Conductor of an induction motor's rotor: it carries the current that makes 12 N m continuously and 30 N m for seconds.

- Core: 130 long, 73.4 across, with 28 closed slots of 44 mm² between radii 22 and 36.1. The slots twist by 10° from end to end.
- Four poles, so whatever joins the conductors at the ends carries 2.25 times one conductor's current.
- Shaft: up to 33 across beyond the core's ends.
- End windings: bore 79, from 4 to 30 beyond each end of the core. Keep 3 mm of air to them.
- The winding is laid out for a conductor with a quarter of copper's conductivity or better.
- Up to 6,000 rpm; the rotor must be balanced to G 2.5 by removing material here.
- 2,500 a year.

Twisted, closed slots rule out inserted bars, so the cage is die cast straight into the stacked core. A380 has about the quarter of copper's conductivity that the winding allows for. Pure aluminium would waste less heat; I accept that loss for an ordinary casting alloy.

The 28 bars fill their slots. A ring at each end joins them: 9 mm long, from 18 to 36.2 mm radius, about 160 mm² after draft. That is 3.6 times a bar's section for 2.25 times its current, so the rings run cooler than the bars. Their outside just covers the bars and leaves 3.3 mm to the end winding. Their bore clears the shaft by 1.5 mm.

The extra section also pays for balancing. A 6 mm hole, 5 mm deep, is drilled into each ring at 27 mm radius, and some 130 mm² remain there. The balancing machine sets its real angle and depth.

CAD program (FreeCAD, mm):

```python
"""Cage."""

import math
import FreeCAD as App
import Part
from FreeCAD import Vector

LAMINATION_T, LAMINATIONS = 0.5, 260
CORE_L = LAMINATION_T * LAMINATIONS
STATOR_SLOTS = 36
ROTOR_BARS, SKEW = 28, 360 / STATOR_SLOTS
ROTOR_SLOT = ((23, 1), (33.9, 2.2))
END_RING_L, END_RING_R, END_RING_BORE_R = 9, 36.2, 18
BALANCE_D, BALANCE_L, BALANCE_R = 6, 5, 27  # a hole in each ring; the balancing machine gives each rotor its own angle and depth

ORIGIN, X, Z = Vector(0, 0, 0), Vector(1, 0, 0), Vector(0, 0, 1)


def lean(length, degrees):
    """What a drafted wall gains over its length."""
    return length * math.tan(math.radians(degrees))


def half_section(*points):
    """Points (r, z) of a round piece, to be revolved about z."""
    corners = [Vector(r, 0, z) for r, z in points]
    return Part.Face(Part.makePolygon(corners + corners[:1]))


def pear_slot(rounds):
    """A slot on +x between an inner and an outer round."""
    (x0, r0), (x1, r1) = rounds
    s = (r1 - r0) / (x1 - x0)
    c = math.sqrt(1 - s * s)
    a, b = Vector(x0 - r0 * s, r0 * c, 0), Vector(x0 - r0 * s, -r0 * c, 0)
    d, e = Vector(x1 - r1 * s, -r1 * c, 0), Vector(x1 - r1 * s, r1 * c, 0)
    inner = Part.Arc(a, Vector(x0 - r0, 0, 0), b)
    outer = Part.Arc(d, Vector(x1 + r1, 0, 0), e)
    return Part.Wire([
        inner.toShape(),
        Part.LineSegment(b, d).toShape(),
        outer.toShape(),
        Part.LineSegment(e, a).toShape(),
    ])


def rotor_bar():
    """One bar, twisted by the skew over the core's length."""
    slot = pear_slot(ROTOR_SLOT)
    sections = [slot.rotated(ORIGIN, Z, SKEW * k / 4).translated(Vector(0, 0, CORE_L * k / 4)) for k in range(5)]
    return Part.makeLoft(sections, True, False, False, 8)


def end_ring():
    """From the core's face at z = 0 outward."""
    slope = lean(END_RING_L, 3)
    ring = half_section(
        (END_RING_BORE_R, 0),
        (END_RING_R, 0),
        (END_RING_R - slope, END_RING_L),
        (END_RING_BORE_R + slope, END_RING_L),
    ).revolve(ORIGIN, Z, 360)
    rims = [e for e in ring.Edges if e.CenterOfMass.z > END_RING_L - 0.001]
    return ring.makeFillet(1, rims)


def cage_casting():
    ring = end_ring()
    bar = rotor_bar()
    bars = [bar.rotated(ORIGIN, Z, 360 / ROTOR_BARS * i) for i in range(ROTOR_BARS)]
    lower = ring.rotated(ORIGIN, X, 180)
    upper = ring.translated(Vector(0, 0, CORE_L))
    return lower.multiFuse(bars + [upper]).removeSplitter()


cage = cage_casting()
for z in (-END_RING_L, CORE_L + END_RING_L):
    cage = cage.cut(Part.makeCylinder(BALANCE_D / 2, 2 * BALANCE_L, Vector(BALANCE_R, 0, z - BALANCE_L)))

result = cage
Part.show(result)
```
